Stiffener behind the lower edge of a forklift's fork carriage. Heights are from the carriage board's bottom edge; y runs left from the middle.

- The board is 15 mm S355 plate. The lowest 13 mm of its rear must stay free for the forks' hooks. The board's lower strip ends at 80 mm.
- Two upright cheeks, at y ±195 to ±220, join it from behind.
- Forks can be set every 55 mm out to y ±330. Each presses back with about 11 kN.
- When lowered, this part passes between chassis plates whose inner faces are at y ±365.
- A camera with a 24 mm wide foot stands on top at y 0, on M6 screws 120 mm apart. A junction box, also 24 mm wide, stands at y −120, with screws 60 mm apart.
- 150 a year.

A fork set far out is the hard case. 11 kN at y 330 acts 110 mm outside the cheek, which is 1.2 kN m. A bar 25 mm deep and 67 mm high takes that at about 170 MPa without any help from the board, half of what S355 yields at. Welded to the board, it is stressed less.

The height is what remains of the board's 80 mm strip once 13 mm is left for the hooks. The length is 710 mm, which clears the chassis plates by 10 mm a side. The 25 mm depth also gives the two 24 mm feet a full seat.

A plain rectangle needs only sawing to size from 25 mm stock. Four M6 holes, 18 mm deep, are then drilled and tapped in the top face for the camera and the junction box, so neither needs a bracket.

The part in CadQuery (millimetres):

```python
"""Lower bar. Here z = 0 is the bar's underside, 13 mm above the board's bottom edge."""

import cadquery as cq

SIDES = (-1, 1)

LIP_H = 13
BAR_H = 80
BAR_T = 25
LOWER_HALF = 355
CAMERA_PITCH = 120
JUNCTION_Y = -120
JUNCTION_PITCH = 60

result = (
    cq.Workplane("XY")
    .box(BAR_T, 2 * LOWER_HALF, BAR_H - LIP_H, centered=(True, True, False))
    .faces(">Z")
    .workplane(origin=(0, 0, 0))
    .pushPoints([(0, y + side * pitch / 2) for y, pitch in ((0, CAMERA_PITCH), (JUNCTION_Y, JUNCTION_PITCH)) for side in SIDES])
    .hole(6, 18)
)
```
